An overhead trolley guides a sliding column at each end, and this part ties the column's two guide posts to the trolley's girders. Heights are from the floor, y from the trolley's middle. The girders' inner faces are at y = ±475, from 4,800 to 5,200. The posts are 50 mm square, at y = 130 to 180 on either side, from 4,830 to 5,580, and rest against the part's face. In a hard stop they bring 21 kN along y at height 4,940 and 18 kN the other way at 5,510. Behind y = 210, everything above 5,200 stays free for hoses and a turning shaft, 89 mm thick, centred at y = 290 and height 5,310. A cable passes through at y = -250, height 5,290, in an M25 x 1.5 gland. Twenty-four are needed a year.

Both post forces lie in one upright plane, so a flat plate right beside that plane carries them with little bending sideways. I cut it from 10 mm S355 and weld it in.

It spans the full 950 mm between the girders. Its ends run from 4,830 to 5,180, which keeps the 350 mm welds on the flat of the girder walls. On the rear side the plate stops at a shoulder at 5,180, then rises at y = 200 to 190, about 50 mm clear of the shaft. On the front nothing is in the way, so the edge slopes straight up to the top.

The top is at 5,400 and 380 mm wide, a little wider than the two posts. The upper force acts 110 mm above it: 18 kN x 110 mm on a 10 x 380 mm section gives about 8 N/mm². The plate works harder just behind the rear post, where it is only 350 mm deep. About the middle of the end welds, at 5,005, the two forces turn it with 18 kN x 505 mm + 21 kN x 65 mm, or 10.5 kN m. Over the 950 mm span the girders hold that with 11 kN, up at one end and down at the other. At the shoulder, 11 kN x 275 mm on a 10 x 350 mm section gives about 15 N/mm², still little for S355. The gland's thread is cut straight into the plate, with about 38 mm of steel left to the sloping edge.

CAD program (CadQuery, mm):

```python
"""Guide wall. Spans the girders; its rear shoulder passes under the levelling shaft and the hoses.

Drawn flat: x here is the trolley's y, y is the height above the plate's foot (4,830 from the floor), and z = 0 is mid-thickness.
"""

import cadquery as cq

GLAND_THREAD = (25, 1.5)  # d, pitch
ROLLER_Y = 180
GIRDER = (250, 400, 8)  # w, h, wall
GIRDER_Y = 600
GIRDER_IN = GIRDER_Y - GIRDER[0] / 2
GUIDE_WALL_T, GUIDE_WALL_Z, WALL_GLAND = 10, (4830, 5180, 5400), (-250, 5290)  # foot, shoulder and top

foot, shoulder, top = GUIDE_WALL_Z
outline = [(-GIRDER_IN, foot), (GIRDER_IN, foot), (GIRDER_IN, shoulder), (ROLLER_Y + 20, shoulder), (ROLLER_Y + 10, top),
           (-ROLLER_Y - 10, top), (-GIRDER_IN, shoulder)]

result = (
    cq.Workplane("XY", origin=(0, -foot, 0))
    .polyline(outline).close()
    .pushPoints([WALL_GLAND]).circle(GLAND_THREAD[0] / 2)
    .extrude(GUIDE_WALL_T / 2, both=True)
)
```
